We need a cover for the hand port in the front of a heavy cast machine base. Fitters take it off to reach hoses and a grease plug; otherwise it keeps dust and hands out. The port is 240 mm in diameter. Take its centre as the datum. Round it the casting has a flat, ground, upright face that reaches 225 mm to each side, 175 mm up and 160 mm down, with its upper corners rounded to 130 mm. Four M16 threads, 28 mm deep, lie at 138 mm to each side and 118 mm up and down. The worst load is a person leaning or stepping on it, about 1 kN. The room is indoors, dusty and dry. One fitter must be able to hold it in place while starting the screws. Three a year.

One person holds this cover against an upright face, so weight matters more than strength. In 6061 it comes to 4.7 kg; steel would be nearly three times that. The plate is 335 x 295 mm and 14 mm thick, which overlaps the port by at least 27 mm all round and stays on the ground face. The corners are rounded to 30 mm, practically about the screw holes, so each hole's centre lies 29.5 mm from both edges. Holes of 17.5 mm give the M16 screws some play. A raised disc, 280 mm across and 6 mm high, lies over the port and ends 30 mm short of the screw heads. The blank is laser cut from 20 mm plate. The router then mills the border down to 14 mm, leaves the disc and breaks the edges.

CAD program (FreeCAD, mm):

```python
"""Boss cover, drawn lying flat: the port's centre is the origin, the back lies on z = 0, y is up and z points out of the machine."""

import FreeCAD as App
import Part
from FreeCAD import Vector

SIDES = (-1, 1)
DOWN = Vector(0, 0, -1)
COVER_W, COVER_H, COVER_T, COVER_DISC_D, COVER_DISC_T = 335, 295, 14, 280, 6
COVER_SCREWS = [(sx * 138, sy * 118) for sx in SIDES for sy in SIDES]


def make_boss_cover():
    plate = Part.makeBox(COVER_W, COVER_H, COVER_T, Vector(-COVER_W / 2, -COVER_H / 2, 0))
    corners = [e for e in plate.Edges if abs(e.CenterOfMass.z - COVER_T / 2) < 1e-6]
    plate = plate.makeFillet(30, corners)
    disc = Part.makeCylinder(COVER_DISC_D / 2, COVER_DISC_T, Vector(0, 0, COVER_T))
    cover = plate.fuse(disc).removeSplitter()
    holes = [Part.makeCylinder(17.5 / 2, COVER_T + 1, Vector(x, y, COVER_T), DOWN) for x, y in COVER_SCREWS]
    return cover.cut(holes)


result = make_boss_cover()
Part.show(result)
```
